This is the last wheel of a toy robot's gear train, and it also turns the crankshaft outside the gearbox. All positions are along its axis from the gearbox's middle plane. A 12-tooth pinion of module 0.5, shifted +0.3, drives it from an axis 13.5 mm away; the pinion's teeth span 1.0 to 4.8 mm. A loose 2 × 14 mm steel pin, centred on the middle plane, lines it up with its twin on the other side. The case offers a 6.6 mm bearing hole from 8.1 to 12.1 mm. The first crank's web begins at 16.65 mm; its key reaches 7 mm inward, is 4.4 mm across and has one flat 1.1 mm from the axis. Torque is 44 N·mm in use and 137 N·mm when a leg is held, at 100 rpm. The yearly need is 100,000.

One piece does three jobs here: wheel, journal and coupling. Splitting them would add a joint that can slip. Acetal suits all three, since it runs dry in the case, and one moulding forms the whole.

The wheel has 42 teeth from 0.7 to 4.1 mm, shifted −0.3 to match the pinion. A hub of 7.4 mm runs out to 8 mm, where its shoulder meets the case with 0.1 mm of play. From there a 6.4 mm journal passes through the bearing and ends at the crank's web.

The journal's end holds the socket: the key's section plus 0.08 mm, and 7.4 mm deep so that the crank seats on its web. About 0.9 mm of wall is left round it. As a ring of 6.3 by 4.5 mm, it sees 137 / 36 = 4 MPa in torsion. From the other end a 2.1 mm bore takes the pin to 7.3 mm, which leaves a solid web of about 2 mm before the socket.

The model, in build123d:

```python
"""Output gear."""

import cmath
import math
from build123d import *

DRAFT = 0.6
LEAD_IN = 0.3
SLEEVE_D = 6.4
SLEEVE_L = 8.5
WEB_T = 2.2
KEY_D, KEY_FLATS, KEY_FLAT, KEY_L, KEY_PLAY = 4.4, 3.2, 1.1, 7, 0.08  # across two flats; from the axis to a single flat
INNER_X = 23.1
FIRST_WEB_X = INNER_X - SLEEVE_L / 2 - WEB_T
MODULE, BACKLASH, SHIFT, SHAFT_D = 0.5, 0.12, 0.3, 2
STAGES = [(9, 41), (12, 40), (22, 36), (12, 42)]  # teeth of pinion and wheel, from the motor down
GEAR_END = [16, 7.3, 7.3, 8]  # where each gear meets its boss, from the middle of the gearbox
OUTPUT_START = 0.3
OUTPUT_PIN_L = 14
OUTPUT_FACE = 4.1


def boss(points, d, z0, z1, draft=DRAFT, plane=Plane.XY, mode=Mode.ADD):
    """Round bosses along the plane's normal: d across at z0, and narrowing toward z1."""
    height = abs(z1 - z0)
    tip = d - 2 * height * math.tan(math.radians(draft))
    low, high = (d, tip) if z1 > z0 else (tip, d)
    places = [Plane(plane.from_local_coords((x, y, min(z0, z1))), plane.x_dir, plane.z_dir) for x, y in points]
    add([Solid.make_cone(low / 2, high / 2, height, p) if draft else Solid.make_cylinder(d / 2, height, p) for p in places], mode=mode)


def hole(points, d, z0, z1, draft=0.0, plane=Plane.XY):
    boss(points, d, z0, z1, draft, plane, Mode.SUBTRACT)


def spigot(points, d, root, tip, draft=0.0, plane=Plane.XY, size=LEAD_IN):
    """Pins with a chamfered tip."""
    neck = tip - math.copysign(size, tip - root)
    boss(points, d, root, neck, draft, plane)
    boss(points, d - 2 * abs(neck - root) * math.tan(math.radians(draft)), neck, tip, 45, plane)


def lead_in(points, d, mouth, way, size=LEAD_IN, plane=Plane.XY):
    """Chamfers on the mouths of holes that run on from there, up (1) or down (-1) the plane's normal."""
    hole(points, d + 2 * size, mouth, mouth + way * (size + 0.1), 45, plane)


def recess(points, d, mouth, end, draft=0.0, plane=Plane.XY, size=LEAD_IN):
    """Holes with a chamfered mouth."""
    hole(points, d, mouth, end, draft, plane)
    lead_in(points, d, mouth, math.copysign(1, end - mouth), size, plane)


def xy(point):
    return point.real, point.imag


CENTRE = [(0, 0)]


def key(flats, grow=0.0):
    """The section that keys one crank to the next. On the shaft's axis it has one flat, and fits one way only; in a crank pin it has two."""
    with BuildSketch() as outline:
        Circle((KEY_D + grow) / 2)
        if flats == 1:
            with Locations((-KEY_FLAT - grow / 2, 0)):
                Rectangle(KEY_D, 2 * KEY_D, align=(Align.MAX, Align.CENTER), mode=Mode.SUBTRACT)
        else:
            Rectangle(2 * KEY_D, KEY_FLATS + grow, mode=Mode.INTERSECT)
    return outline.sketch


def teeth(count, shift):
    """A spur gear's outline, with a tooth on +x: 20 degree involute flanks."""
    pitch = MODULE * count / 2
    base, root, tip = pitch * math.cos(math.radians(20)), pitch + MODULE * (shift - 1.25), pitch + MODULE * (shift + 1)
    involute = lambda r: math.sqrt(max((r / base) ** 2 - 1, 0)) - math.acos(min(base / r, 1))
    half = (MODULE * (math.pi / 2 + 2 * shift * math.tan(math.radians(20))) - (shift < 0) * BACKLASH) / (2 * pitch) + involute(pitch)
    radii, edges = [max(base, root), (max(base, root) + tip) / 2, tip], []
    for k in range(count):
        at = lambda r, way, k=k: xy(cmath.rect(r, 2 * math.pi * k / count + way * (half - involute(r))))
        edges += [Edge.make_three_point_arc(*[at(r, way) for r in radii]) for way in (-1, 1)]
        edges += [Edge.make_line(at(tip, -1), at(tip, 1)), Edge.make_line(at(root, 1), at(root, -1, k + 1))]
        edges += [Edge.make_line(at(root, way), at(base, way)) for way in (-1, 1) if base > root]
    return Face(Wire(edges))


def wheel(stage, z0, z1):
    extrude(Pos(0, 0, z0) * teeth(STAGES[stage][1], -SHIFT), amount=z1 - z0, dir=(0, 0, 1))


WHEEL_Z = [(15.7, 18.2), (1.0, 3.8), (4.8, GEAR_END[2]), (0.7, OUTPUT_FACE)]

with BuildPart() as gear:
    boss(CENTRE, SLEEVE_D + 1, OUTPUT_START, GEAR_END[3])
    wheel(3, *WHEEL_Z[3])
    spigot(CENTRE, SLEEVE_D, GEAR_END[3], FIRST_WEB_X, DRAFT)
    recess(CENTRE, SHAFT_D + 0.1, OUTPUT_START, OUTPUT_PIN_L / 2 + 0.3)
    extrude(Pos(0, 0, FIRST_WEB_X) * key(1, KEY_PLAY), amount=-KEY_L - 0.4, mode=Mode.SUBTRACT)

result = gear.part
```
